This part is the cylinder, mounting shank and jaw housing of a small pneumatic gripper. Positions run forward from its rear face, on the shank's axis.

- Outside: a 20 mm clamp grips the first 38 mm.
- Rear plug: M18 x 0.75, 7.5 mm long. Its O-ring, 0.6 to 2 mm in, needs a smooth 18.2 mm bore.
- Piston: for a 16 mm bore, 19 mm long, rear face at 7.5 mm, stroke 17.2 mm. Stop it within 1 mm more. Air ahead of it must escape.
- A 13 mm cone base on the piston reaches 48 mm.
- Two jaws, 12.5 mm thick, pivot at 67.5 mm, 8 mm either side of the axis. Their tails reach back to 45.9 mm, rollers to 43.2 mm.
- Pivots: tapped dowels, 4 m6 x 24, removable from one side. Each carries about 420 N.
- Pressure 8 bar; up to 60 °C.
- Height at most 30 mm.
- 1,000 a year.

The thinnest wall under pressure, round the O-ring, is 0.9 mm and sees 8 MPa at 8 bar, so aluminium 6061-T6 is ample. I saw it from square bar, turn shank and cylinder in one chucking so that they run true, then mill the head and anodise.

The jaw slot is 12.7 mm wide, for 0.2 mm of side play. Its round end starts at 39.5 mm and reaches full width at 45.85 mm, just behind the tails. The bore runs on to 44.4 mm, so it breaks into the slot and vents there. Its end step stops the piston 0.7 mm past full stroke. A 14 mm bore beyond clears the cone.

The head is 26 mm high, which leaves cheeks of 6.65 mm at the pivots. The pin holes enter from below: 4.02 mm through the lower cheek and 0.8 mm into the upper, then a 3.98 mm press seat. Pressing with the upper cheek on an anvil doesn't close the slot.

CAD program (CadQuery, mm):

```python
"""Body. x runs forward from the head's rear face, so the brief's positions are 38 mm greater; z is up."""

from math import cos, radians, sin, tan
import cadquery as cq

SHANK_D, SHANK_L = 20, 38  # fits the 20 mm clamps of end-of-arm tooling, h9
SHANK_ROOT_R, SEAM_CHAMFER = 0.4, 0.2
HEAD_W, HEAD_H = 24, 26
PAD_L, PAD_CORNER_R, PAD_EDGE_R, PAD_ROOT_R = 37, 5, 1, 1  # the raised face of each cheek
NOSE_L, NOSE_H, NOSE_CORNER_R, NOSE_EDGE_R = 41.5, 19, 8, 1
NOSE_FADE, NOSE_FADE_L = 40, 6  # the nose's edge round runs out on a tangent at this angle, beside the pad
SLOT_W, SLOT_X, SLOT_EDGE_R = 12.7, 1.5, 1
BORE_D, BORE_END = 16, 6.4  # H8; its end stops the piston just past full closure
CONE_ROOM_D, CONE_ROOM_END = 14, 11  # clears the cone's base in the cheeks
PLUG_THREAD = 18
PLUG_CORE_D, BORE_LEAD = 17.25, 1.1  # the piston's seal passes the crests untouched and enters the bore on a 30 degree lead
PLUG_THREAD_DEPTH, PLUG_CORE_DEPTH = 7.8, 9
MOUTH_D, MOUTH_DEPTH, MOUTH_LEAD_D, MOUTH_LEAD = 18.2, 2.1, 18.7, 0.5  # the cap's O-ring seals in this smooth mouth
PIVOT_X, PIVOT_Y = 29.5, 8  # the pins go in from below and end blind in the upper cheek
PIN_SLIP_D, PIN_START = 4.02, 0.8  # a pin slides by hand through the lower cheek and this far into the upper, and then holds its jaw
PIN_SEAT_D, PIN_DRILL_D = 3.98, 3.8  # 4 P7, 0.012 to 0.032 tight in the upper cheek alone, which lies on the anvil, so the slot keeps its width
PIVOT_SEAT_DEPTH = 24.5
PIVOT_DRILL_DEPTH = 25
LEAD_IN = 0.3


def turned(x, y, angle):
    a = radians(angle)
    return x * cos(a) - y * sin(a), x * sin(a) + y * cos(a)


def drill_point(d, angle=140):
    return d / 2 / tan(radians(angle / 2))


PIN_SLIP_DEPTH = (HEAD_H + SLOT_W) / 2 + PIN_START


def cheek(length, radius, bottom, height):
    """A block with a cheek's outline, its front corners rounded."""
    return (
        cq.Workplane("XY", origin=(0, 0, bottom))
        .box(length, HEAD_W, height, centered=(False, True, False))
        .edges("|Z and >X")
        .fillet(radius)
    )


def nose_round_line():
    """The line that the nose's edge round follows: the nose, then a tangent on each side."""
    dx, dy = turned(0, NOSE_CORNER_R, -NOSE_FADE)
    x, y = NOSE_L - NOSE_CORNER_R + dx, HEAD_W / 2 - NOSE_CORNER_R + dy
    end_x, end_y = x - NOSE_FADE_L * cos(radians(NOSE_FADE)), y + NOSE_FADE_L * sin(radians(NOSE_FADE))
    front_y = HEAD_W / 2 - NOSE_CORNER_R
    return (
        cq.Workplane("XY", origin=(0, 0, NOSE_H / 2))
        .moveTo(end_x, -end_y)
        .lineTo(x, -y)
        .tangentArcPoint((NOSE_L, -front_y), relative=False)
        .lineTo(NOSE_L, front_y)
        .tangentArcPoint((x, y), relative=False)
        .lineTo(end_x, end_y)
    )


# what is taken off ahead of the pad
step = (
    cq.Workplane("XY", origin=(PAD_L, 0, NOSE_H / 2))
    .box(PAD_L, 2 * HEAD_W, HEAD_H / 2, centered=(True, True, False))
    .cut(cheek(PAD_L, PAD_CORNER_R, NOSE_H / 2, HEAD_H / 2))
    .edges(cq.selectors.NearestToPointSelector((PAD_L, 0, NOSE_H / 2)))
    .fillet(PAD_ROOT_R)
)

# what is taken off the nose's edge
edge_round = (
    cq.Workplane("XZ", origin=(NOSE_L, 0, NOSE_H / 2))
    .moveTo(-NOSE_EDGE_R, 0)
    .lineTo(-NOSE_EDGE_R, NOSE_EDGE_R)
    .lineTo(NOSE_EDGE_R, NOSE_EDGE_R)
    .lineTo(NOSE_EDGE_R, -NOSE_EDGE_R)
    .lineTo(0, -NOSE_EDGE_R)
    .threePointArc(
        (NOSE_EDGE_R * (cos(radians(45)) - 1), NOSE_EDGE_R * (sin(radians(45)) - 1)),
        (-NOSE_EDGE_R, 0),
    )
    .close()
    .sweep(nose_round_line())
)

# the raised face with its rounded edge
pad = (
    cheek(PAD_L, PAD_CORNER_R, NOSE_H / 2, (HEAD_H - NOSE_H) / 2)
    .faces(">Z")
    .edges("not <X")
    .fillet(PAD_EDGE_R)
)

# head with its jaw slot
slot = (
    cq.Workplane("XZ")
    .center(SLOT_X + NOSE_L, 0)
    .slot2D(2 * NOSE_L, SLOT_W)
    .extrude(HEAD_W, both=True)
)
body = (
    cq.Workplane("XY")
    .box(NOSE_L, HEAD_W, NOSE_H + 2 * PAD_ROOT_R, centered=(False, True, True))
    .cut(slot)
    .edges("%CIRCLE")
    .fillet(SLOT_EDGE_R)
    .intersect(cheek(NOSE_L, NOSE_CORNER_R, -HEAD_H, 2 * HEAD_H))
)

# pads, and the noses ahead of them; the lower cheek mirrors the upper
body = body.union(pad).union(pad.mirror("XY"))
for cutter in (step, edge_round):
    body = body.cut(cutter).cut(cutter.mirror("XY"))

# shank
shank = cq.Workplane("YZ", origin=(-SHANK_L, 0, 0)).circle(SHANK_D / 2).extrude(SHANK_L)
body = (
    body.union(shank)
    .edges("%CIRCLE")
    .filter(lambda e: abs(e.radius() - SHANK_D / 2) < 0.01 and abs(e.Center().x) < 0.01)
    .fillet(SHANK_ROOT_R)
    .edges("<X")
    .chamfer(SEAM_CHAMFER)
)

# mouth, cap thread, cylinder bore and room for the cone
bore = (
    cq.Workplane("XY")
    .polyline([
        (-SHANK_L, 0),
        (CONE_ROOM_END + drill_point(CONE_ROOM_D), 0),
        (CONE_ROOM_END, CONE_ROOM_D / 2),
        (BORE_END, CONE_ROOM_D / 2),
        (BORE_END, BORE_D / 2),
        (PLUG_CORE_DEPTH + BORE_LEAD - SHANK_L, BORE_D / 2),
        (PLUG_CORE_DEPTH - SHANK_L, PLUG_CORE_D / 2),
        (PLUG_THREAD_DEPTH - SHANK_L, PLUG_CORE_D / 2),
        (PLUG_THREAD_DEPTH - SHANK_L, PLUG_THREAD / 2),
        (MOUTH_DEPTH - SHANK_L, PLUG_THREAD / 2),
        (MOUTH_DEPTH - SHANK_L, MOUTH_D / 2),
        (MOUTH_LEAD - SHANK_L, MOUTH_D / 2),
        (-SHANK_L, MOUTH_LEAD_D / 2),
    ])
    .close()
    .revolve(360, (0, 0, 0), (1, 0, 0))
)
body = body.cut(bore)

# pivot holes: a slip fit, then the press seat
underside = cq.Plane(origin=(0, 0, -HEAD_H / 2), xDir=(1, 0, 0), normal=(0, 0, -1))
pivots = [(PIVOT_X, PIVOT_Y), (PIVOT_X, -PIVOT_Y)]
body = (
    body.copyWorkplane(cq.Workplane(underside))
    .pushPoints(pivots)
    .cskHole(PIN_SLIP_D, PIN_SLIP_D + 2 * LEAD_IN, 90, PIN_SLIP_DEPTH)
    .pushPoints(pivots)
    .hole(PIN_SEAT_D, PIVOT_SEAT_DEPTH)
    .pushPoints(pivots)
    .hole(PIN_DRILL_D, PIVOT_DRILL_DEPTH)
)

result = body
```
